When a robot joint loses power, this piece rises 2.5 mm in a bronze guide of 7 mm bore and catches a hardened star, 1.2 mm thick, on the motor shaft; it takes 56 N sideways while the star slips, after a blow of about 0.08 J. Heights count from the floor it rests on when down: the star spins from 6.3 to 7.5 mm, the guide's roof is at 8.3 mm with a 3.6 mm hole, and a solenoid's plunger holds the piece down by its top end at 15 mm. A coil spring, 3.6 mm across, lifts it and the 2 g plunger with only 0.24 N at the top; it stands in a recess 0.8 mm below the floor and needs 5.5 mm of length when pressed. Six go into each arm, 18,000 a year.

The star's edges strike the pin again and again, so it is turned from 42CrMo4 and hardened to 50 HRC.

The body is 6.86 mm across, 0.07 mm a side free in the guide, so a weak spring can lift it. It is 5.8 mm long. When down, it clears the star by 0.5 mm; when up, it meets the roof at 8.3 mm and covers the star's full thickness. The roof thus stops it without another part.

A 2.5 mm stem passes freely through the roof and ends at 15 mm, where the plunger pushes on it. The two aren't joined, so the solenoid gets no side load.

From below, a pocket 4 mm across and 4.7 mm deep takes the spring. With the 0.8 mm recess that makes its 5.5 mm. The pin weighs about 1.6 g and the plunger that it pushes up 2 g, together 0.035 N, about a seventh of the 0.24 N.

The model, in build123d:

```python
"""Brake pin. Its spring lifts the body between the star's lobes. The solenoid's plunger only bears on the stem's end, so it takes no side load."""

from build123d import *

PIN_D = 7
PIN_BODY = 5.8
PIN_STEM = 2.5
PIN_LENGTH = 15
PIN_BORE = 4
PIN_POCKET = 4.7


def half_section(*corners):
    """A sketch through corners (radius, z). A third number breaks the corner: a chamfer, or a radius if it is negative."""
    with BuildSketch(Plane.XZ) as sketch:
        with BuildLine():
            Polyline([c[:2] for c in corners], close=True)
        make_face()
        for r, z, size in (c for c in corners if len(c) == 3):
            corner = sketch.vertices().sort_by_distance((r, z))[0]
            if size > 0:
                chamfer(corner, size)
            else:
                fillet(corner, -size)
    return sketch.sketch


r = PIN_D / 2 - 0.07
with BuildPart() as pin:
    revolve(half_section((PIN_BORE / 2, 0, 0.4), (r, 0, 0.3), (r, PIN_BODY, 0.2), (PIN_STEM / 2, PIN_BODY, -0.5), (PIN_STEM / 2, PIN_LENGTH, 0.3), (0, PIN_LENGTH),
                         (0, PIN_POCKET), (PIN_BORE / 2, PIN_POCKET)), Axis.Z)

result = pin.part
```
